- Guard for a service window above a shaft coupling that turns at 2,640 rpm.
- The window is a round-ended slot, 27 × 14 mm and 14 mm deep, in milled aluminium (±0.1 mm).
- Its floor has an opening of 14 × 11 mm at one end. The coupling lies 4.75 mm below the floor.
- With the part in place, no 2.5 mm probe may enter, and a finger pressing with 10 N must not reach the coupling.
- It stays in by itself at any attitude and at 20 m/s², yet a fitter removes it with pliers and refits it many times.
- No loose hardware that could fall onto the coupling.
- Nothing may stand above the window's mouth.
- Oil mist and grease are possible. 1,000 a year.

A part that grips by itself, seals a milled slot and survives oil is a rubber plug. NBR of 70 Shore A resists grease, and a small compression mould suits 1,000 a year.

The upper band is 27.8 × 14.8 mm, 0.8 mm over the window both ways. That covers the tolerances of rubber and milling, so no gap is left for the probe, and the squeeze holds the plug without screws. Below the band a 20° taper narrows to about 26 × 13 mm, which starts it easily with 0.5 mm a side. It fits either way round.

It is 5 mm thick and pushed down to the window's floor, so it cannot go too deep. Over the opening I estimate about 1 mm of give under a 10 N finger, against 4.75 mm to the coupling; this is to be tested.

A tab, 8 × 3 mm and 4 mm high, takes the pliers and ends 14 − 5 − 4 = 5 mm below the mouth. The mould parts at the top face, which keeps flash off the sealing band.

The model, in FreeCAD:

```python
"""Window plug. The top face, from which the tab rises, lies at z = 0, 5 mm above the window's floor.

Drawn free: the window squeezes the straight band, and the rubber bulges toward the tapered nose."""

import math

import FreeCAD as App
import Part
from FreeCAD import Vector

CORNER_R = 0.5  # at the tab's root and top edge
WINDOW_W = 14
WINDOW_L = 27
WINDOW_PLUG_T, WINDOW_PLUG_PRESS, WINDOW_PLUG_NOSE, WINDOW_PLUG_TAPER = 5, 0.8, 2.5, 20
TAB_L, TAB_W, TAB_H, TAB_DRAFT = 8, 3, 4, 1


def slot(length, width, z):
    """Outline of a slot along x, centred on the z axis."""
    r = width / 2
    x = length / 2 - r
    return Part.Wire([
        Part.LineSegment(Vector(-x, -r, z), Vector(x, -r, z)).toShape(),
        Part.Arc(Vector(x, -r, z), Vector(x + r, 0, z), Vector(x, r, z)).toShape(),
        Part.LineSegment(Vector(x, r, z), Vector(-x, r, z)).toShape(),
        Part.Arc(Vector(-x, r, z), Vector(-x - r, 0, z), Vector(-x, -r, z)).toShape(),
    ])


def tapered_slot(length, width, z, height, taper):
    """Solid on a slot at z that narrows by the taper angle up to z + height."""
    inset = 2 * abs(height) * math.tan(math.radians(taper))
    return Part.makeLoft(
        [slot(length, width, z), slot(length - inset, width - inset, z + height)], True, True
    )


plug_l = WINDOW_L + WINDOW_PLUG_PRESS
plug_w = WINDOW_W + WINDOW_PLUG_PRESS
nose_z = WINDOW_PLUG_NOSE - WINDOW_PLUG_T

band = Part.Face(slot(plug_l, plug_w, 0)).extrude(Vector(0, 0, nose_z))
nose = tapered_slot(plug_l, plug_w, nose_z, -WINDOW_PLUG_NOSE, WINDOW_PLUG_TAPER)
plug = band.fuse(nose)
plug.rotate(Vector(0, 0, 0), Vector(0, 0, 1), 90)

# tab for the pliers, which open along the window
tab = tapered_slot(TAB_L, TAB_W, 0, TAB_H, TAB_DRAFT)
plug = plug.fuse(tab).removeSplitter()

root = [e for e in plug.Edges
        if abs(e.CenterOfMass.z) < 1e-4 and e.CenterOfMass.Length < TAB_L / 2]
top = [e for e in plug.Edges if abs(e.CenterOfMass.z - TAB_H) < 1e-4]
plug = plug.makeFillet(CORNER_R, root + top)

result = plug
Part.show(result)
```
